A robotic thumb swings 90° about an axis, and this housing is its moving body, with the bending drive inside and on view for students. Heights count along the swing axis from the bending motor's output face. The motor, 12 × 10 × 24 mm, hangs below that face; its 11 mm worm stands above it, and a cap with the worm's bearing closes the top at 20.2. A rack plate, 14 wide and 2 thick, slides 8 mm, its inner face 5.2 off the axis. It turns a crank 6.4 thick on a steel shaft, 3.5 stepping to 2.5 mm, which lies 17.6 off the axis at height 9.5 and carries 105 N. An 11 mm square sensor sits on the shaft's thick end. From -31.4 to -25.6 a 15-tooth, left-hand pinion (module 0.8, 20°, 30° helix) drives the housing at 15.7 mm centres. Below, a 3.5 mm D shaft carries it, through a second such sensor whose top is at -32.8. Above that sensor a torsion spring round the shaft, 9.7 mm outside and 8.3 inside, reaches up into the gear to -28.2 and urges the thumb open. The palm's face, level with the axis, can stop the swing. Yearly need: 20.

Students must see the drive, and the part combines gear teeth with narrow grooves, so clear resin, printed upright, is the choice. Gear, motor case and knuckle cheeks become one piece, which keeps their axes true without joints.

The barrel is 18.4 mm across. Round the motor's pocket that leaves 1.2 mm at the corners. Nineteen teeth are formed on the foot, just below the motor. A bonded shaft fits a D bore in the middle of the gear.

Two cheeks, 6.9 mm apart and 2.25 thick, hold the crank. Their bores, 3.53 and 2.53 mm, are reamed in line; at half of 105 N the smaller sees about 9 MPa.

Motor, worm and rack enter from the top. The grooves' faces are milled where the rack runs, to leave 0.05 mm a side, and are printed wider below. Two bosses take bonded threaded inserts for the cap's screws, since threads in resin would wear. A lug meets the palm 2° past the end of the swing.

The part in CadQuery (millimetres):

```python
"""Thumb housing: y runs up the swing axis, and the bending motor's output face, from which heights count, lies at y = -8."""

import math
import cadquery as cq

PLAY = 0.25  # a side, between printed pieces that slide
GLUE_GAP = 0.1
PIN = 2.0
FIT = 0.03  # a pivot's holes are reamed so much under its pin where that is pressed in, and over it where it runs
M2_CLEAR = 2.2
EYE_LEAD_IN = 0.15  # a pivot hole is printed with this
MOTOR_THICK = 10
MOTOR_WIDE = 12
CAN_LONG = 15
GEARBOX_LONG = 9
MOTOR_PLAY = 0.15
MOTOR_LONG = GEARBOX_LONG + CAN_LONG
TERMINAL_SPAN = 7
KEY = 3.5
KEY_FLAT = 1.45
POT_THICK = 2.1
POT, POT_FLOAT = 11, 0.15  # Alps RDC50; a case may follow its pivot's play, so that it carries no load
INSERT = 3
SWING = 20
BARREL = 18.4
BARREL_TOP = 12.2
THUMB_MOTOR_FACE = -8
GUIDE, GUIDE_HALF, GUIDE_LOW, GROOVE_BACK, GROOVE_FRONT, GROOVE_HALF = -9, 8.6, -17, -7.25, -MOTOR_THICK / 2 - MOTOR_PLAY, 7.25
GROOVE_END = -10  # the grooves' faces are milled down to here, like the rack's plate, and leave it 0.05 a side; below, they are printed wider
CAP_SCREWS, CAP_BOSS, CAP_EAR, CAP_BOSS_LOW = [(-9.9, 6), (2.5, -8.8)], -12.6, 5.8, 6.8  # a screw on each side of the worm's thrust
CAP_INSERT = 4
SWING_LUG, SWING_LUG_SPAN = (-3.4, -0.4, 11.2), (-33, -29)  # from x, to x, reach: it lands on the palm's face 2 degrees past the swing's end
CRANK_HALF = 3.2
CHEEK_OUT = 5.7
THUMB_KNUCKLE = (-17.6, 1.5)
CRANK_PIN = (-10.4, 5.3)
THUMB_RACK_PIN = (-10.2, -6.2)
THUMB_CHEEK = [(-7.25, 12), (CAP_BOSS, 12), (CAP_BOSS, 7.6), (-22.6, 4.2, 3.2), (-21, -1.2, 3.2), (-15.6, -2.6, 4), (-7.25, -17)]
THUMB_WORM_OUTER = 11
GEAR_MODULE = 0.8
GEAR_PRESSURE = 20
GEAR_HELIX = 30
GEAR_TEETH = 19
GEAR_SPAN = (-39.4, -33.6)
GEAR_BACKLASH = 0.2
SWING_POT = -42.9
SWING_COIL = (0.7, 9, 5, 0.72, -40.5, 3.5)  # wire, mean, turns, pitch, low: the level of its first turn's underside, the moving leg's length
SWING_HUB = 7
LOWER_SHAFT_SPAN = (-47.4, -35.4)
CRADLE_STEP = -17.5
HOUSING_LANE, HOUSING_WINDOW = 6.5, (-9, -1)  # the way of the thumb motor's wires


def step(point, length, angle):
    return point[0] + length * math.cos(math.radians(angle)), point[1] + length * math.sin(math.radians(angle))


def heading(a, b):
    return math.degrees(math.atan2(b[1] - a[1], b[0] - a[0]))


def upright(level=0.0):
    """The workplane square to the swing axis at that height; its own y points to -z."""
    return cq.Workplane(cq.Plane((0, level, 0), (1, 0, 0), (0, 1, 0)))


def block(x, y, z):
    """A box between two limits along each axis."""
    size = (x[1] - x[0], y[1] - y[0], z[1] - z[0])
    return cq.Workplane("XY").box(*size, centered=False).translate((x[0], y[0], z[0]))


def rod(diameter, start, end, *centres):
    """Round bars along the swing axis."""
    return upright(start).pushPoints(list(centres) or [(0, 0)]).circle(diameter / 2).extrude(end - start)


def seat(diameter, mouth, floor, centre, lead):
    """A bore along z with a lead-in chamfer at its mouth."""
    r, inward = diameter / 2, math.copysign(lead, floor - mouth)
    return (
        cq.Workplane("XZ", origin=(*centre, 0))
        .polyline([(0, mouth), (r + lead, mouth), (r, mouth + inward), (r, floor), (0, floor)])
        .close()
        .revolve(360, (0, 0, 0), (0, 1, 0))
    )


def helical_gear(teeth, hand, first):
    """Involute teeth over GEAR_SPAN along the swing axis; halfway up, the first tooth points at that angle."""
    slant = math.cos(math.radians(GEAR_HELIX))
    pitch, pressure = GEAR_MODULE / slant * teeth / 2, math.atan(math.tan(math.radians(GEAR_PRESSURE)) / slant)
    base, tip, root = pitch * math.cos(pressure), pitch + GEAR_MODULE, pitch - 1.25 * GEAR_MODULE
    involute = lambda a: math.tan(a) - a
    half = lambda r: math.degrees(math.pi / 2 / teeth - GEAR_BACKLASH / 4 / pitch + involute(pressure) - involute(math.acos(min(base / r, 1))))
    twist = hand * math.degrees((GEAR_SPAN[1] - GEAR_SPAN[0]) * math.tan(math.radians(GEAR_HELIX)) / pitch)
    radii = [root + (tip - root) * k / 5 for k in range(6)]
    flanks = [[step((0, 0), r, first - twist / 2 + 360 * k / teeth + side * half(r)) for r in radii[::-side]] for k in range(teeth) for side in (-1, 1)]
    profile = upright(GEAR_SPAN[0]).spline(flanks[0])
    for flank in flanks[1:]:
        profile = profile.lineTo(*flank[0]).spline(flank[1:], includeCurrent=True)
    return profile.close().twistExtrude(GEAR_SPAN[1] - GEAR_SPAN[0], twist)


def coil_room(coil, mouth):
    """The pocket of a torsion spring, and the slot that its moving leg presses on."""
    wire, mean, turns, pitch, low, moving = coil
    outer, end = mean + wire, low + turns * pitch + wire + 0.15
    slot = block((outer / 2 - wire - 0.7, outer / 2), (mouth, end), (-moving - 0.5, 0))
    return rod(outer + 0.5, mouth, end).union(slot)


CRANK_ROOM = CRANK_HALF + PLAY
KNUCKLE_SHAFT_STEPS = [(KEY, CHEEK_OUT + POT_THICK + 0.2 + CRANK_HALF), (2.5, CHEEK_OUT - CRANK_HALF)]

motor_end, gear_foot = THUMB_MOTOR_FACE - MOTOR_LONG, SWING_POT + POT_THICK + 0.3

housing = (
    helical_gear(GEAR_TEETH, 1, 90 - SWING)
    .union(rod(BARREL - 3, GEAR_SPAN[1], GEAR_SPAN[1] + 0.6))
    .union(rod(BARREL, GEAR_SPAN[1] + 0.6, BARREL_TOP))
    .cut(coil_room(SWING_COIL, GEAR_SPAN[0]).rotate((0, 0, 0), (0, 1, 0), 180 - SWING))
    .union(rod(SWING_HUB, gear_foot, GEAR_SPAN[1]))
)

guide = block((GUIDE, -2), (GUIDE_LOW, BARREL_TOP), (-GUIDE_HALF, GUIDE_HALF)).edges("|Y").fillet(1.5)
boss = block((CAP_BOSS, -6), (CAP_BOSS_LOW, BARREL_TOP), (-GUIDE_HALF, GUIDE_HALF)).edges("|Y").fillet(2)
ear = (
    upright(CAP_BOSS_LOW)
    .center(CAP_SCREWS[1][0] / 2, CAP_SCREWS[1][1] / 2)
    .slot2D(math.dist((0, 0), CAP_SCREWS[1]) + CAP_EAR, CAP_EAR, heading((0, 0), CAP_SCREWS[1]))
    .extrude(BARREL_TOP - CAP_BOSS_LOW)
)
lug = block(SWING_LUG[:2], SWING_LUG_SPAN, (0, SWING_LUG[2]))
housing = housing.union(guide).union(boss).union(ear).union(lug)

cheek = (
    cq.Workplane("XY", origin=(0, 0, CRANK_ROOM))
    .polyline([c[:2] for c in THUMB_CHEEK])
    .close()
    .extrude(CHEEK_OUT - CRANK_ROOM)
)
for x, y, radius in [c for c in THUMB_CHEEK if len(c) > 2]:
    corner = cq.selectors.NearestToPointSelector((x, y, (CRANK_ROOM + CHEEK_OUT) / 2))
    cheek = cheek.edges("|Z").edges(corner).fillet(radius)
housing = housing.union(cheek).union(cheek.mirror("XY"))
housing = housing.union(
    block((THUMB_KNUCKLE[0] + POT / 2 + POT_FLOAT, GUIDE), (-3, 3), (-CHEEK_OUT - 1.8, -CHEEK_OUT))
)  # keeps the sensor from turning

# Gearmotor, worm and rack go in from the top
thick, wide = MOTOR_THICK + 2 * MOTOR_PLAY, MOTOR_WIDE + 2 * MOTOR_PLAY
motor_mouth = (
    upright(BARREL_TOP - 0.5)
    .rect(thick, wide)
    .workplane(offset=0.5)
    .rect(thick + 1, wide + 1)
    .loft()
)
terminals = (TERMINAL_SPAN + 5) / 2
housing = (
    housing.cut(block((-thick / 2, thick / 2), (motor_end, BARREL_TOP), (-wide / 2, wide / 2)))
    .cut(motor_mouth)
    .cut(block((-1.5, 1.5), (motor_end - 2.4, motor_end), (-terminals, terminals)))
    .cut(rod(THUMB_WORM_OUTER + 0.8, THUMB_MOTOR_FACE, BARREL_TOP))
    .cut(block((GROOVE_BACK, GROOVE_FRONT), (GROOVE_END, BARREL_TOP), (-GROOVE_HALF, GROOVE_HALF)))
    .cut(block((GROOVE_BACK - PLAY, GROOVE_FRONT + PLAY), (GUIDE_LOW + 1, GROOVE_END), (-GROOVE_HALF, GROOVE_HALF)))
    .cut(block((-20, -MOTOR_THICK / 2), (CRADLE_STEP, BARREL_TOP), (-CRANK_ROOM, CRANK_ROOM)))
)

# the wires' way
housing = (
    housing.cut(block((-1, 1), (motor_end - 2.4, HOUSING_WINDOW[1]), (-HOUSING_LANE - 0.45, 1 - MOTOR_WIDE / 2)))
    .cut(block((-1, 1), HOUSING_WINDOW, (-BARREL, -MOTOR_WIDE / 2)))
    .cut(block((GUIDE, 1), (HOUSING_WINDOW[0] - 1, HOUSING_WINDOW[1]), (-BARREL, -GUIDE_HALF)))
)

# A round section with a flat on its +x side
key_hole = rod(KEY + GLUE_GAP, gear_foot, LOWER_SHAFT_SPAN[1]).cut(
    block((KEY_FLAT + GLUE_GAP / 2, KEY), (gear_foot - 1, LOWER_SHAFT_SPAN[1] + 1), (-KEY, KEY))
)
housing = (
    housing.cut(key_hole)
    .cut(rod(M2_CLEAR, CAP_BOSS_LOW, BARREL_TOP, *CAP_SCREWS))
    .cut(rod(INSERT + GLUE_GAP, BARREL_TOP - CAP_INSERT, BARREL_TOP, *CAP_SCREWS))
)

for (diameter, _), side in zip(KNUCKLE_SHAFT_STEPS, (-1, 1)):
    housing = housing.cut(seat(diameter + FIT, side * CHEEK_OUT, 0, THUMB_KNUCKLE, EYE_LEAD_IN))
housing = housing.cut(cq.Workplane("XY").moveTo(*THUMB_RACK_PIN).circle((PIN + 0.3) / 2).extrude(BARREL))
housing = housing.cut(
    cq.Workplane("XY").moveTo(*CRANK_PIN).circle((PIN + 0.3) / 2).extrude(BARREL, both=True)
)  # the pin is driven out through here to change the motor

result = housing
```
